A robot's eye looks through its pupil, where a small camera sits. This part is the coloured ring round it. All positions count forward from the eye's centre.

- Eyeball: a white shell of 12.5 mm outer radius, with a round opening of 12.1 mm in front.
- Behind the opening, a flat carrier face at 9.6 mm.
- Camera lens: a barrel 4 mm in diameter that reaches to 12.3 mm.
- Eyelids sweep over the eye at a radius of 13.1 mm.
- A visitor's finger may press on it with 10 N.
- It should look blue and moist from half a metre.
- 12 a year.

Seen from half a metre, any step or print texture would spoil the eye. I therefore print it in resin, which has a fine grain, sand the front smooth, paint it blue and cover it with clear lacquer. It is printed on its flat back, so no supports mark the front. But on so shallow a dome, layers of 0.05 mm leave steps up to 0.3 mm wide beside the pupil, and these must be wet-sanded away before the paint goes on.

The front continues the eyeball's 12.5 mm radius, so the lids pass with 0.6 mm to spare and meet no edge. The ring is 12 mm across, which leaves 0.05 mm all round in the opening for glue.

The back is flat and rests on the carrier's face at 9.6 mm. A finger's push then goes straight into the carrier, not through the glue line. Between these two surfaces the ring is 1.4 mm thick at its rim and 2.7 mm at the pupil. A 4.1 mm hole lets the lens barrel through, and the dark lens itself makes the pupil.

CAD program (build123d, mm):

```python
"""Iris."""

from build123d import *

X = Vector(1, 0, 0)
EYE_R = 12.5
IRIS_D = 12
IRIS_X = 9.6
PUPIL_D = 4
CUT = Mode.SUBTRACT
STANDING = (Align.CENTER, Align.CENTER, Align.MIN)


def boss(at, way, d, length, mode=Mode.ADD):
    with Locations(Plane(at, z_dir=way)):
        Cylinder(d / 2, length, align=STANDING, mode=mode)


def bore(at, way, d, length):
    boss(at, way, d, length, CUT)


def eye_ball(radius, mode=Mode.ADD):
    with Locations(Plane.YZ):
        Sphere(radius, mode=mode)


with BuildPart() as iris:
    eye_ball(EYE_R)
    boss((IRIS_X, 0, 0), X, IRIS_D, EYE_R, Mode.INTERSECT)
    bore((0, 0, 0), X, PUPIL_D + 0.1, EYE_R)

result = iris.part
```
